An encoder housing rides on a motor's shaft by its own bearings. This part ties it to the motor's rear wall, so that it can't turn, yet lets it follow the shaft's run-out and up to 0.9 mm of axial error each way. All four fixing points take M4 screws 45 mm from the axis: two on the motor at 15 and 195 degrees, two on the encoder at 105 and 285, with the encoder's feet nominally 0.3 mm behind the motor's seats. The encoder's hub, 24 mm across, passes through the middle. There is 5 mm free in front and 1.7 mm behind, inside a 113 mm cover. Three M6 button heads, 10.5 mm across, stand 3.3 mm off the motor's wall, 41 mm from the axis at 90, 210 and 330 degrees, and leave only 1.7 mm in front there. Bearing drag is under 0.02 N m, at up to 100 °C; 6,000 a year.

Stiff against turning but soft along the axis means thin straps that lie tangentially: turning only pulls or pushes them lengthwise. I stamp the whole part from 0.3 mm hard 301 strip, which is also the step between the two sets of seats.

A ring, 30 mm inside and 62 mm outside, floats in the middle. Four straps run from it to the screw points, two to the motor and two, set across them, to the encoder. The two pairs share the axial error. Each strap is 3 mm wide and about 24.5 mm long, so 0.45 mm of travel bends it to 3 × 193,000 × 0.3 × 0.45 / 24.5² = 130 MPa. Even 1.5 mm of error would give only 217 MPa, far below this temper's yield.

Screw pads are 9 mm wide, and the corners where straps join are rounded against fatigue. The 30 mm hole leaves 3 mm round the encoder's hub. The leaf passes over two of the M6 heads on the wall, those at 90 and 330 degrees; 0.9 mm of travel toward them still leaves 0.8 mm.

The model, in FreeCAD:

```python
"""Encoder leaf."""

import math
import FreeCAD as App
import Part
from FreeCAD import Vector

EAR_D = 10
LEAF_T = 0.3
LEAF_SCREW_R = 45
LEAF_AT = 15
LEAF_RING = (15, 31)
STRAP_X = 36
STRAP_W = 3


def arc(start, end, centre):
    """The shorter arc from start to end about centre."""
    middle = (start + end - centre * 2).normalize() * (start - centre).Length
    return Part.Arc(start, centre + middle, end).toShape()


def outline(points):
    """Edges through points, open at the ends; a third number rounds that corner."""
    corners = [Vector(p[0], p[1], 0) for p in points]
    edges = []
    last = corners[0]
    for i in range(1, len(points) - 1):
        corner, r = corners[i], points[i][2]
        back = (corners[i - 1] - corner).normalize()
        ahead = (corners[i + 1] - corner).normalize()
        half = back.getAngle(ahead) / 2
        start = corner + back * (r / math.tan(half))
        end = corner + ahead * (r / math.tan(half))
        centre = corner + (back + ahead).normalize() * (r / math.sin(half))
        edges += [Part.LineSegment(last, start).toShape(), arc(start, end, centre)]
        last = end
    edges.append(Part.LineSegment(last, corners[-1]).toShape())
    return edges


def leaf_outline():
    """A ring with four tangent straps: two go to the rear housing, and the two across them to the encoder.
    It is stiff in torsion, and gives to the shaft's run-out and by 1.5 each way along the axis."""
    reach = math.sqrt(LEAF_SCREW_R ** 2 - STRAP_X ** 2)
    inner, outer, pad = STRAP_X - STRAP_W / 2, STRAP_X + STRAP_W / 2, EAR_D / 2 - 0.5

    # centres of the fillets between the strap and the ring
    ring, root = LEAF_RING[1], 1.5
    low = Vector(math.sqrt((ring + root) ** 2 - (16 + root) ** 2), -16 - root, 0)
    high = Vector(math.sqrt((ring + root) ** 2 - (4 - root) ** 2), -4 + root, 0)
    ring_low = low * (ring / (ring + root))
    ring_high = high * (ring / (ring + root))

    strap = outline([(low.x, -16), (outer, -16, 4), (outer, reach - pad - 2, 1), (STRAP_X + pad, reach - pad, 1), (STRAP_X + pad, reach + pad, 4),
                     (STRAP_X - pad, reach + pad, 4), (STRAP_X - pad, reach - pad, 1), (inner, reach - pad - 2, 1), (inner, -4, 1.5), (high.x, -4)])

    # the ring's edge from this strap to the next
    next_low = Vector(-ring_low.y, ring_low.x, 0)
    quarter = [arc(ring_low, Vector(low.x, -16, 0), low)] + strap + [
        arc(Vector(high.x, -4, 0), ring_high, high),
        arc(ring_high, next_low, Vector(0, 0, 0)),
    ]

    turn = LEAF_AT - math.degrees(math.atan2(reach, STRAP_X))
    edges = [e.rotated(Vector(0, 0, 0), Vector(0, 0, 1), turn + 90 * i) for i in range(4) for e in quarter]
    return Part.Face(Part.Wire(edges))


leaf = leaf_outline().extrude(Vector(0, 0, LEAF_T))

holes = [Part.makeCylinder(LEAF_RING[0], LEAF_T + 2, Vector(0, 0, -1))]
for i in range(4):
    a = math.radians(LEAF_AT + 90 * i)
    holes.append(Part.makeCylinder(4.5 / 2, LEAF_T + 2, Vector(LEAF_SCREW_R * math.cos(a), LEAF_SCREW_R * math.sin(a), -1)))
leaf = leaf.cut(holes)

result = leaf
Part.show(result)
```
